This tyre carries a pipeline crawler over bare steel. In a pipe the wheel stands upright while the wall slopes, so it runs on its outer shoulder.

- Hub: 47 mm wide and 66 mm in diameter, with a central groove 29 mm wide and 63 mm in diameter. The 9 mm lands on each side are knurled.
- The axle stands 52 mm above a flat floor.
- The wall meets the tyre at 15° to 29° from level, depending on the pipe.
- Load: 1000 N, with up to 550 N sideways toward the machine. 33 N m of drive at 20 m/min.
- Wet steel and weld beads, -40 to +40 °C.
- Replaced when worn, without glue.
- 80 a year from a simple hand-loaded mould.

Grip on wet steel at -40 °C points to natural rubber, which stays elastic there. At 85 Shore it is hard enough to carry the load on one shoulder.

The tyre holds by stretch, without glue. Its bore is 64 mm for a 66 mm hub, about 3%. A 1.5 mm rib sits in the hub's groove and stops it from walking off under the side load. The rib's flanks slope, so it finds the groove and leaves the mould easily.

The outside is 104 mm, twice the axle height. The outer shoulder has a 6 mm radius because it is the running surface in a pipe; the inner one has 3 mm.

It is pressed in a two-part mould that parts at the inner shoulder and, in the bore, on the rib. No flash line then crosses the shoulder that does the work.

The model, in FreeCAD:

```python
"""Tyre. 85 Shore, stretched by 3% onto the hub's two knurled lands, its rib in the groove between them; the outer shoulder runs on the pipe's wall.
z is the axle's line and points outward from the machine; z = 0 is the side of its hull, 11 mm from the tyre's inner face."""

import FreeCAD as App
import Part
from FreeCAD import Vector

TYRE_D = 104
TYRE_S = (11, 58)
TYRE_INNER_R = 3
TYRE_OUTER_R = 6
HUB_D = 66
HUB_GROOVE = (20, 49)
HUB_GROOVE_D = 63
TYRE_STRETCH = 1


bore, rib, (s0, s1), (g0, g1) = HUB_D / 2 - TYRE_STRETCH, HUB_GROOVE_D / 2 - TYRE_STRETCH, TYRE_S, HUB_GROOVE
points = [(bore, s0), (TYRE_D / 2, s0), (TYRE_D / 2, s1), (bore, s1), (bore, g1 - 0.1), (rib, g1 - 0.6), (rib, g0 + 0.6), (bore, g0 + 0.1)]
profile = Part.Face(Part.makePolygon([Vector(x, 0, z) for x, z in points + points[:1]]))
tyre = profile.revolve(Vector(0, 0, 0), Vector(0, 0, 1), 360)

for z, radius in ((s0, TYRE_INNER_R), (s1, TYRE_OUTER_R)):
    rim = [e for e in tyre.Edges if isinstance(e.Curve, Part.Circle)
           and abs(e.Curve.Radius - TYRE_D / 2) < 1e-6 and abs(e.Curve.Center.z - z) < 1e-6]
    tyre = tyre.makeFillet(radius, rim)

result = tyre
Part.show(result)
```
